- The visible centre of a robot wheel. It should look like a car's spoked rim, with no assembly screws showing round it.
- It is also what the five screws that hold the wheel's halves together bite into: tapping screws 2.9 mm, at 20.3 mm radius, coming from behind.
- Datum: axle and the wheel's middle plane, z outwards.
- Recess in the hub: 49.2 mm across at z 19.3, 48.9 mm at its bottom. Seats for the trim at the five screws are at z 1.6, 6.3 mm across and sunk 0.6 mm into the hub's web; the screws end at z 10.6.
- Centre: an M4 screw with a 7 mm head goes in and out from the front. Its loose washer, 12 mm across with its top at z 2.6, lies in a pocket of 12.4 mm bore with its rim at z 5. It must stay flat there while the wheel is off.
- Nothing may stand beyond z 22.5.
- Indoors, with knocks against furniture. 8,000 a year.

Shape matters most here and the load is only five screws' clamping, so this is an ABS moulding, coloured through.

The disc is 48 mm across and lies between z 12.5 and 20.1, below the limit. Five windows go right through it. Between them the spokes are split by pockets that leave a 2 mm floor. Behind each floor stands a 6 mm post with a 2.3 mm pilot hole down to the hub's seat at z 1.6. The screws bite about 9 mm deep, end 1.9 mm short of the pilot's bottom, and stay hidden.

The centre eye is 7.8 mm at both ends and 7.56 mm at its narrowest, at z 12.5, so the 7 mm screw head passes. A sleeve continues it backwards into the washer's pocket and ends at z 3.1. That is 0.5 mm above the washer, which can hardly tip and cannot fall out. Five small studs round the eye imitate wheel nuts. The other walls have draft towards the face or the back, but two sets of edges are still drawn upright: the ledge's under the studs, 3 mm high, and the window frames' steps, 0.8 mm high. Both must get 1° towards the face before the mould is made, which takes 0.05 mm at most.

CAD program (CadQuery, mm):

```python
"""Trim."""

import cadquery as cq
from math import radians, sqrt, tan

DRAFT = 1
OUTER_WEB = 2.2
HUB_SCREW_R = 20.3
SPOT = 0.6
SPOKES, TRIM_R, TRIM_BACK, TRIM_FACE, FRAME_H = 5, 24, 12.5, 19.3, 0.8
TRIM_RING_R, FRAME_R, FRAME_W = 20.7, 23, 2.3
TRIM_WINDOW = [(5, 1.8), (12, 4.4), (20.3, 5.2)]  # radial, half width
FORK = [(12.4, 1.4), (19.9, 5.6)]  # radial, half width
TRIM_EYE, TRIM_BOSS_D, DISH_R, DISH_Z = 7.8, 10, 11.5, 17.4
GROOVE_R, GROOVE_L, GROOVE_W, STUD_R, STUD_D = 8.2, 5.4, 1.2, 6.3, 1.5
POST_D, POST_PILOT = 6, 2.3
SLEEVE_WALL, SLEEVE_GAP = 1.3, 0.5  # a sleeve behind the eye keeps the wheel screw's washer flat in its pocket
WASHER_Z, WASHER_T = OUTER_WEB - SPOT, 1


def lean(height, angle=DRAFT):
    return height * tan(radians(angle))


def petal(side, r, z):
    """An outline about +x: up one side, round an arc of radius r, and back."""
    *rest, (_, w) = side
    corner = (sqrt(r * r - w * w), w)
    return (
        cq.Workplane("XY", origin=(0, 0, z))
        .polyline([corner, *rest[::-1], *[(x, -y) for x, y in rest], (corner[0], -w)])
        .threePointArc((r, 0), corner)
        .close()
    )


def around(shape, r=0, start=0):
    """One copy of the shape per spoke."""
    return cq.Workplane("XY").polarArray(r, start, 360, SPOKES).eachpoint(lambda loc: shape.moved(loc))


top, between = TRIM_FACE + FRAME_H, 180 / SPOKES
eye, boss = TRIM_EYE / 2, TRIM_BOSS_D / 2
trim = (
    cq.Workplane("XZ")
    .polyline([(eye, TRIM_FACE), (eye - 0.12, TRIM_BACK), (TRIM_R, TRIM_BACK), (TRIM_R - lean(top - TRIM_BACK), top),
               (DISH_R, top), (boss + 0.1, DISH_Z), (boss - 0.3, TRIM_FACE)])
    .close()
    .revolve(360, (0, 0, 0), (0, 1, 0))
)

frame = (
    petal([(x, y + FRAME_W) for x, y in TRIM_WINDOW[1:]], FRAME_R, TRIM_FACE)
    .extrude(FRAME_H)
    .edges("|Z").edges(">X")
    .fillet(FRAME_W)
)
ring = (  # the ring lies lower than the five window frames
    cq.Workplane("XY", origin=(0, 0, TRIM_FACE))
    .circle(TRIM_R + 1)
    .circle(TRIM_RING_R - 2)
    .extrude(FRAME_H)
    .cut(around(frame.val(), start=between))
)
trim = trim.cut(ring)

window = petal(TRIM_WINDOW, TRIM_RING_R + 0.3, top).extrude(TRIM_BACK - top, taper=3)
trim = trim.cut(around(window.val(), start=between))
fork = petal(FORK, TRIM_RING_R, top).extrude(TRIM_BACK + 2 - top, taper=3)
trim = trim.cut(around(fork.val()))
grooves = (
    cq.Workplane("XY", origin=(0, 0, top))
    .polarArray(GROOVE_R, 0, 360, SPOKES)
    .slot2D(GROOVE_L, GROOVE_W)
    .extrude(DISH_Z - 1.4 - top, taper=DRAFT)
)
trim = trim.cut(grooves)

ledge = (  # ledge with five dummy wheel nuts
    cq.Workplane("XY", origin=(0, 0, TRIM_BACK))
    .circle(STUD_R + 1.1)
    .circle(boss - 0.5)
    .extrude(3)
)
stud = cq.Solid.makeCone(STUD_D / 2, STUD_D / 2 - 0.15, 2.2, cq.Vector(0, 0, TRIM_BACK + 3))
trim = trim.union(ledge).union(around(stud, STUD_R, between))

end = WASHER_Z + WASHER_T + SLEEVE_GAP
sleeve = (
    cq.Workplane("XZ")
    .polyline([(eye - 0.12, TRIM_BACK), (eye, end), (eye + SLEEVE_WALL - 0.2, end), (eye + SLEEVE_WALL, TRIM_BACK)])
    .close()
    .revolve(360, (0, 0, 0), (0, 1, 0))
)
trim = trim.union(sleeve)

# posts for the hub screws
h = TRIM_BACK - OUTER_WEB + SPOT
foot = cq.Vector(0, 0, OUTER_WEB - SPOT)
post = cq.Solid.makeCone(POST_D / 2, POST_D / 2 + lean(h), h, foot)
pilot = cq.Solid.makeCone(POST_PILOT / 2 + 0.05, POST_PILOT / 2 - 0.05, h, foot)
trim = trim.union(around(post, HUB_SCREW_R)).cut(around(pilot, HUB_SCREW_R))

result = trim
```
